Inside a plastic instrument case a wound ring, 111.8 mm in bore, 134.2 outside and 37.2 wide, sits between two faces 41 mm apart, flat but for a 1 mm step under the outer edge of one piece on each. It mustn't rattle in transport, and it should rest at mid-depth, with 1.9 mm left on each side. A jig presses it to that depth until two dabs of adhesive between its bore and the rear of the case have set; then the front goes on. The width of a wound ring varies a little from piece to piece.

Design the piece that takes up this gap. Three go on each face, spaced evenly round the ring on a 61.5 mm radius, and they face each other in pairs. They're put in by hand before the ring and must stay put while the case is handled face up or on edge. We use 120,000 a year.

A gap that varies wants something soft, so the pad is foam. It is 3 mm thick when free and squeezed to 1.9 along its middle, 1.1 mm of squeeze, which still presses when a ring comes out a few tenths narrow. The adhesive keeps the ring at mid-depth, and facing pads push against each other, so they load it little. They aren't all equal: the two steps lie in different pairs, and a pad on a step pushes somewhat harder than the one it faces.

It is 8 mm wide across the ring's 11.2 mm section and 24 mm long around it, so it stays under the ring. One face is self-adhesive and holds the pad to the case until the ring goes in.

Foam tape of stock thickness, cut with a steel-rule die, makes it in one stroke. The corners have a 2 mm radius, which such a die cuts easily and which are less likely to peel than sharp ones.

CAD program (FreeCAD, mm):

```python
"""Pad."""

import FreeCAD as App
import Part
from FreeCAD import Vector

LABEL_R = 2
PAD_W = 8
PAD_L = 24
PAD_T = 3

pad = Part.makeBox(PAD_W, PAD_L, PAD_T, Vector(-PAD_W / 2, -PAD_L / 2, 0))
corners = [
    e for e in pad.Edges
    if abs(e.Vertexes[0].Z - e.Vertexes[1].Z) > PAD_T / 2
]
pad = pad.makeFillet(LABEL_R, corners)

result = pad
Part.show(result)
```
